Two battery packs of 6.7 kg hang side by side in a carrier behind the drone's tank. You design the cross piece at their rear, which holds up that end of both packs and joins the carrier's two side plates.

Coordinates: x aft from the rotors' centre, z up from the arms' axes.
- Side plates: inner faces at y = ±149.5, with holes for M4 screws at x = 381, z = 30, -23 and -76.
- Packs: centred at y = ±72, rear faces at x = 391, flanks out to y = ±143. A ledge on each, underside at z = 42, reaches aft to x = 410.5.
- Each pack's spring catch is 24 mm wide. Its nose reaches x = 397.5 between z = -10 and 1.9, and must hook under an edge.
- A guide block for each pack takes two 3.5 mm screws from behind, at y = ±72, z = -77 and -51.

Full thrust with an empty tank loads this end with 280 N. It gets wet. 8,000 a year.

One sheet can be wall, shelf and end flanges at once, so the piece is laser-cut and bent from 1.5 mm 5052-H32, which folds without cracking and stands the wet. It is painted.

The top edge is bent aft as a shelf 16 mm deep, with its upper face at z = 42, and the packs' ledges rest on it. With all 280 N at the shelf's tip, the fold sees 280 × 16 N mm over 285 mm of width, about 42 MPa.

The ends are bent forward into flanges that lie in the gap between packs and side plates. Each has three 5.4 mm holes for pressed-in M4 nuts, because no spanner reaches in there.

Two windows of 30 × 17 mm take the catches. Their upper edges are at z = 3, 1.1 mm above the catch's nose, and a pack can ride up no further than that. Edges at z = 2 would leave the nose only 0.1 mm. Paint on the shelf and on the edge takes about that much, and the bend can be 0.2 mm out, so a catch might not snap under its edge and the pack would be loose. At z = 3 the nose still has about 0.8 mm after both. Four 4 mm holes take the guides' screws. All bends have a 3 mm inner radius.

The part in FreeCAD (millimetres):

```python
"""Carrier back."""

import math
import FreeCAD as App
import Part
from FreeCAD import Vector

BOTH = (-1, 1)
CARRIER_T = 2.5
CARRIER_R = 3
CARRIER_HALF = 152
CARRIER_BACK = 396
CARRIER_TOP = 42
BACK_T, BACK_FLANGE, BACK_LOW = 1.5, 22, -88
SHELF = 16  # the packs stand on a shelf of each cross sheet
GUIDE = (25, 44)
GUIDE_SCREW_Z = 13
BATTERY_Y = 72
X = Vector(1, 0, 0)
Y = Vector(0, 1, 0)


def outline(points):
    """A polygon with square corners, in x and y; a third number on a point is that corner's own radius."""
    corners = [Vector(p[0], p[1], 0) for p in points]
    bends = []
    for i, p in enumerate(points):
        r = p[2] if len(p) > 2 else 0
        corner = corners[i]
        back = (corners[i - 1] - corner).normalize()
        ahead = (corners[(i + 1) % len(corners)] - corner).normalize()
        middle = corner + (back + ahead) * (r * (1 - math.sqrt(0.5)))
        bends.append((corner + back * r, middle, corner + ahead * r, r))
    edges = []
    for i, (start, middle, end, r) in enumerate(bends):
        edges.append(Part.LineSegment(bends[i - 1][2], start).toShape())
        if r:
            edges.append(Part.Arc(start, middle, end).toShape())
    return Part.Face(Part.Wire(edges))


def drills(holes):
    """What the drill takes out."""
    return [Part.makeCylinder(d / 2, depth + 0.5, at - along * 0.5, along) for at, along, d, depth in holes]


CATCH_WINDOW = (15, CARRIER_TOP - 56, CARRIER_TOP - 39)  # half width, bottom, top: 1.1 over the catch's nose, for paint and the bend's tolerance
BACK_SCREWS = [(CARRIER_BACK - 15, z) for z in (30, -23, -76)]
CARRIER_BACK_HOLES = [(Vector(x, s * (CARRIER_HALF - CARRIER_T), z), Y * -s, 5.4, 4) for x, z in BACK_SCREWS for s in BOTH]
BACK_SHEET = (CARRIER_BACK, -1, BACK_LOW, CARRIER_TOP)


def guide_screws(low):
    return [(s * BATTERY_Y, low + 2 + GUIDE[1] / 2 + k * GUIDE_SCREW_Z) for s in BOTH for k in BOTH]


def cross_sheet(x, way, low, top):
    """Its ends are bent toward the packs and screwed to the sides; its top is bent away from them, as a shelf."""
    t, r, h = BACK_T, CARRIER_R, CARRIER_HALF - CARRIER_T
    inner, tip, fold = x + way * t, x + way * BACK_FLANGE, top - r - t

    web = outline([(tip, h), (x, h, r + t), (x, -h, r + t), (tip, -h), (tip, t - h), (inner, t - h, r), (inner, h - t, r), (tip, h - t)])
    web.translate(Vector(0, 0, low))
    web = web.extrude(Vector(0, 0, fold - 1 - low))

    shelf = outline([(inner, fold - 2), (inner, top, r + t), (inner - way * SHELF, top), (inner - way * SHELF, top - t), (x, top - t, r), (x, fold - 2)])
    shelf.rotate(Vector(0, 0, 0), X, 90)
    shelf.translate(Y * -(h - 7))
    shelf = shelf.extrude(Y * (2 * (h - 7)))

    screws = [Part.makeCylinder(2, t + 2, Vector(min(x, inner) - 1, y, z), X) for y, z in guide_screws(low)]
    return web.fuse(shelf).removeSplitter().cut(screws)


part = cross_sheet(*BACK_SHEET)
half, bottom, top = CATCH_WINDOW
windows = [
    Part.makeBox(BACK_T + 2, 2 * half, top - bottom, Vector(CARRIER_BACK - BACK_T - 1, s * BATTERY_Y - half, bottom))
    for s in BOTH
]
part = part.cut(windows + drills(CARRIER_BACK_HOLES))

result = part.removeSplitter()
Part.show(result)
```
